The user turns a fruit crusher by a handle on its flywheel, which must carry the rollers through each hard bite. Distances along the shaft are from its shoulder, positive toward the user.

- Shaft: 11.05 mm square, 21.5 mm long, beyond a shoulder 15.75 mm across. An M6 end screw with a 17 mm washer holds the wheel. The shaft can slide 0.6 mm either way.
- Handle: bought, with an M10 stud and a 17 mm hexagon shoulder. 50 N on it must give at least 8 N m; a jam brings 150 N.
- Stored energy: at least 1 J at 60 turns a minute.
- Mass: at most 3 kg, as the wheel overhangs the frame and would tip it.
- A fixed bar ends at −17 mm, 181 to 203 mm from the axis, and can sit 1 mm nearer the wheel. Keep 25 mm from it.
- Diameter: at most 450 mm.
- Outdoors, wet. 4,000 a year.

Energy for little mass means weight far from the axis: a 408 mm wheel with a 33 mm rim and three curved spokes. Grey iron, sand cast, gives this shape cheaply; the hub is then machined and the wheel powder coated.

Rim and spokes are 10 mm thick with 5 mm deep pockets behind, which save about 1.1 kg. The wheel comes to an estimated 2.7 kg. The rim alone, about 1.85 kg at 0.188 m, stores about 1.3 J.

The handle's M10 hole is 186 mm out, for 9.3 N m at 50 N. It lies where a spoke meets the rim, and there the iron is left solid.

The hub is 26 mm long, 4.5 mm more than the square, so the end screw clamps it to the shoulder. A 16 mm screw under 4.6 mm of washers reaches 6.9 mm into the shaft, more than its own diameter. The hub sets the rim 11 mm forward, 28 mm from the fixed bar. With the shaft slid back 0.6 mm and the bar 1 mm nearer, the gap is still 26.4 mm. A hub 3 mm shorter at the back would leave 23.4 mm, 1.6 mm too little. The edges of the rim and spokes have 3° of draft from a flat parting.

CAD program (FreeCAD, mm):

```python
"""Flywheel. The origin is on the axis at the middle of the rim's thickness, HUB_BACK in front of the shaft's shoulder; +Z points to the user."""

from math import asin, cos, hypot, pi, radians, sin, sqrt, tan

import FreeCAD as App
import Part
from FreeCAD import Vector

M10 = 10
WHEEL_D = 408
RIM_W = 33
WHEEL_T = 10
WHEEL_EDGE = 3
WHEEL_DRAFT = 3
SPOKES, SPOKE_W, SPOKE_BOW = 3, 29, 17
WHEEL_RIB, WHEEL_PAD, SPOKE_HOLLOW = 5, 7, (0.2, 0.85)  # rim and spokes are hollow behind, so that the wheel's weight doesn't tip the frame
HUB_D, HUB_FRONT, HUB_BACK, HUB_STOCK = 36, 10, 16, 2  # from the wheel's middle; the back keeps the rim clear of the fixed bar
HUB_SQUARE = 11.112
CRANK_R = 186


def crossing(a, ra, b, rb):
    """Where two circles cross, on the right as seen from a to b."""
    d = (b - a).Length
    u = (b - a).normalize()
    x = (d**2 + ra**2 - rb**2) / (2 * d)
    return a + u * x + Vector(u.y, -u.x, 0) * sqrt(ra**2 - x**2)


def arc(center, start, end):
    """The shorter arc about a center."""
    middle = ((start - center) + (end - center)).normalize() * (start - center).Length
    return Part.Arc(start, center + middle, end).toShape()


def slot_arc(center, radius, start, end, width, z):
    """Outline of a slot along an arc, with its angles in radians."""
    w = width / 2
    middle = (start + end) / 2

    def at(r, angle, along=0):
        return Vector(
            center.x + r * cos(angle) - along * sin(angle),
            center.y + r * sin(angle) + along * cos(angle),
            z,
        )

    return Part.Wire(
        [
            Part.Arc(at(radius + w, start), at(radius + w, middle), at(radius + w, end)).toShape(),
            Part.Arc(at(radius + w, end), at(radius, end, w), at(radius - w, end)).toShape(),
            Part.Arc(at(radius - w, end), at(radius - w, middle), at(radius - w, start)).toShape(),
            Part.Arc(at(radius - w, start), at(radius, start, -w), at(radius + w, start)).toShape(),
        ]
    )


def flat_edges(shape, z):
    """Edges of the flat faces at a height."""
    return [
        e
        for f in shape.Faces
        if isinstance(f.Surface, Part.Plane) and abs(f.CenterOfMass.z - z) < 0.01
        for e in f.Edges
    ]


def wheel_casting():
    inner = WHEEL_D / 2 - RIM_W
    half = WHEEL_T / 2
    draft = half * tan(radians(WHEEL_DRAFT))

    def turns(shape):
        return [shape.rotated(Vector(0, 0, 0), Vector(0, 0, 1), i * 360 / SPOKES) for i in range(SPOKES)]

    # middle line of a spoke, and of the next one
    chord = inner + 8
    bow_r = (chord**2 / 4 + SPOKE_BOW**2) / (2 * SPOKE_BOW)
    axis = Vector(0, 0, 0)
    bow = Vector(chord / 2, bow_r - SPOKE_BOW, 0)
    turn = 2 * pi / SPOKES
    next_bow = Vector(bow.x * cos(turn) - bow.y * sin(turn), bow.x * sin(turn) + bow.y * cos(turn), 0)

    # window between the two spokes, with its corners rounded
    near_r, far_r = bow_r - SPOKE_W / 2, bow_r + SPOKE_W / 2
    corner, hub_corner = 3, 40
    p = crossing(axis, inner - corner, bow, near_r - corner)
    q = crossing(axis, inner - corner, next_bow, far_r + corner)
    h = crossing(next_bow, far_r + hub_corner, bow, near_r - hub_corner)

    def window(grow, z):
        def touch(center, radius, point):
            return center + (point - center).normalize() * radius

        near_h, near_p = [touch(bow, near_r + grow, c) for c in (h, p)]
        rim_p, rim_q = [touch(axis, inner + grow, c) for c in (p, q)]
        far_q, far_h = [touch(next_bow, far_r - grow, c) for c in (q, h)]
        return Part.Wire(
            [
                arc(bow, near_h, near_p),
                arc(p, near_p, rim_p),
                arc(axis, rim_p, rim_q),
                arc(q, rim_q, far_q),
                arc(next_bow, far_q, far_h),
                arc(h, far_h, near_h),
            ]
        ).translated(Vector(0, 0, z))

    # front half of the web, drafted from the middle
    wheel = Part.makeCone(WHEEL_D / 2, WHEEL_D / 2 - draft, half)
    opening = Part.makeLoft([window(0, 0), window(draft, half)], True, True)
    wheel = wheel.cut(turns(opening))
    wheel = wheel.makeFillet(WHEEL_EDGE, flat_edges(wheel, half))
    wheel = wheel.fuse(wheel.mirror(Vector(0, 0, 0), Vector(0, 0, 1)))

    # hollows in the back of the spokes and the rim
    bow_angle = asin(chord / 2 / bow_r)
    start, end = [-pi / 2 + (2 * t - 1) * bow_angle for t in SPOKE_HOLLOW]
    pad = radians(WHEEL_PAD)
    for path, width in (
        ((bow, bow_r, start, end), SPOKE_W - 2 * WHEEL_RIB),
        ((axis, inner + RIM_W / 2, pad, turn - pad), RIM_W - 2 * WHEEL_RIB),
    ):
        hollow = Part.makeLoft([slot_arc(*path, width, -half), slot_arc(*path, width - 2 * draft, 0)], True, True)
        wheel = wheel.cut(turns(hollow))
    wheel = wheel.makeFillet(WHEEL_EDGE, flat_edges(wheel, 0))

    r, front, back = HUB_D / 2, HUB_FRONT + HUB_STOCK, HUB_BACK + HUB_STOCK
    hub = Part.makeCone(r - 1, r, back, Vector(0, 0, -back)).fuse(Part.makeCone(r, r - 1, front))
    hub = hub.makeFillet(4, flat_edges(hub, -back) + flat_edges(hub, front))

    def at_hub(e):
        if not isinstance(e.Curve, Part.Circle) or e.Curve.Radius >= r:
            return False
        c = e.Curve.Center
        return abs(abs(c.z) - half) < 0.01 and hypot(c.x, c.y) < 1

    wheel = wheel.fuse(hub)
    return wheel.makeFillet(2, [e for e in wheel.Edges if at_hub(e)])


result = (
    wheel_casting()
    .common(
        Part.makeBox(2 * WHEEL_D, 2 * WHEEL_D, HUB_BACK + HUB_FRONT, Vector(-WHEEL_D, -WHEEL_D, -HUB_BACK))
    )
    .cut(
        Part.makeBox(
            HUB_SQUARE, HUB_SQUARE, 3 * HUB_BACK, Vector(-HUB_SQUARE / 2, -HUB_SQUARE / 2, -3 * HUB_BACK / 2)
        )
    )
    .cut(Part.makeCylinder(M10 / 2, 2 * WHEEL_T, Vector(CRANK_R, 0, -WHEEL_T)))
)
Part.show(result)
```
